This part hangs one wheel drive under a robot's plate. One design must serve all four corners. Measure from the plate's underside and the gearbox's inner face.

- Plate: 3.5 mm thick, with 3.3 x 7.3 mm slots for M3 screws. One slot, running inboard, is centred 8.2 mm from the gearbox face on the bracket's centreline. Two running across it are centred 15.2 mm inboard, 7 mm either side.
- Gearbox: two M3 screws on the centreline, 7.25 and 24.75 mm below the plate.
- A hook 5 mm wide stands 1.6 mm proud of the gearbox face, 16 mm below the plate. It starts 9.2 mm from the centreline, on the left or the right depending on the corner.
- Wheel load: 2.0 N upward, 36.3 mm outboard of the gearbox face, and 1.6 N sideways at the floor, 49.5 mm below the plate. A held wheel adds 0.29 N m about the axle. The axle and both forces lie 20 mm from the bracket's centreline, on the side away from the hook.
- Nothing may hang more than 31 mm below the plate.
- 40,000 a year.

A plate above and a gearbox face beside it ask for a plain angle. At 40,000 a year a progressive die pays, so it is stamped and bent from 1.5 mm aluminium 5052-H32, with a 1.5 mm inside radius.

The weakest section is in the foot, 15.2 mm from the leg's face, where two screw holes leave 13.6 mm of metal. It bends with at most 2.0 x 51.5 + 1.6 x 49.5 = about 182 N mm, or 36 MPa. A held wheel and the upward load, 20 mm off the centreline, twist it with at most 290 + 2.0 x 20 = 330 N mm, or about 3 x 330 / (13.6 x 1.5²) = 32 MPa. Both are far below yield.

The foot is 19.2 mm long. Its three 3.2 mm holes, 10.2 and 15.2 mm from the leg's face, fall within the plate's slots, and the nearest starts 5.6 mm from the bend. Two spare holes, 5.2 mm from the leg's face, would start only 0.6 mm from the bend, where about 1.5 thicknesses, or 2.3 mm, are needed, so bending would pull them oval. No screw needs them, so the foot has none. The leg ends 28 mm down, just past the lower screw.

The hook would foul a straight edge by 0.8 mm. A notch of 4 mm radius clears it, and a notch in each edge lets the same bracket fit every corner. The free corners have 4 mm radii.

The part in build123d (millimetres):

```python
"""Motor bracket. The foot lies under z = 0 and points to -X; the leg hangs down with its outer face at x = 0."""

from build123d import *

SHEET, BEND_R = 1.5, 1.5
BRACKET_W, FOOT_L, LEG_L, BRACKET_R = 20, 19.2, 28, 4
NOTCH_R, NOTCH_LIP = 4, 2
BRACKET_HOLE = 3.2
FOOT_HOLE_X, FOOT_HOLE_STEP, FOOT_HOLE_Y = 10.2, 5, 6  # middle hole from the leg's face; the two beyond it
AXLE_DROP = 16  # axle below the plate
MOUNT_Y = 8.75
FOOT_HOLES = [(-FOOT_HOLE_X, 0), *((-FOOT_HOLE_X - FOOT_HOLE_STEP, s * FOOT_HOLE_Y) for s in (1, -1))]


def level(z):
    return Plane.XY.offset(z)


bend = BEND_R + SHEET
with BuildPart() as bracket:
    with BuildSketch(level(-SHEET)) as foot:
        with Locations((-(FOOT_L + bend) / 2, 0)):
            Rectangle(FOOT_L - bend, BRACKET_W)
        fillet(foot.vertices().group_by(Axis.X)[0], BRACKET_R)
        with Locations(*FOOT_HOLES):
            Circle(BRACKET_HOLE / 2, mode=Mode.SUBTRACT)
    extrude(amount=SHEET)
    with BuildSketch(Plane.XZ):
        with Locations((-bend, -bend)):
            Circle(bend)
            Circle(BEND_R, mode=Mode.SUBTRACT)
            Rectangle(bend, bend, align=Align.MIN, mode=Mode.INTERSECT)
    extrude(amount=BRACKET_W / 2, both=True)
    with BuildSketch(Plane.YZ.offset(-SHEET)) as leg:
        with Locations((0, -(LEG_L + bend) / 2)):
            Rectangle(BRACKET_W, LEG_L - bend)
        fillet(leg.vertices().group_by(Axis.Y)[0], BRACKET_R)
        with Locations((BRACKET_W / 2, -AXLE_DROP), (-BRACKET_W / 2, -AXLE_DROP)):
            Circle(NOTCH_R, mode=Mode.SUBTRACT)
        fillet(leg.vertices().filter_by(lambda v: abs(abs(v.Y + AXLE_DROP) - NOTCH_R) < 0.01), NOTCH_LIP)
        with Locations((0, -AXLE_DROP + MOUNT_Y), (0, -AXLE_DROP - MOUNT_Y)):
            Circle(BRACKET_HOLE / 2, mode=Mode.SUBTRACT)
    extrude(amount=SHEET)

result = bracket.part
```
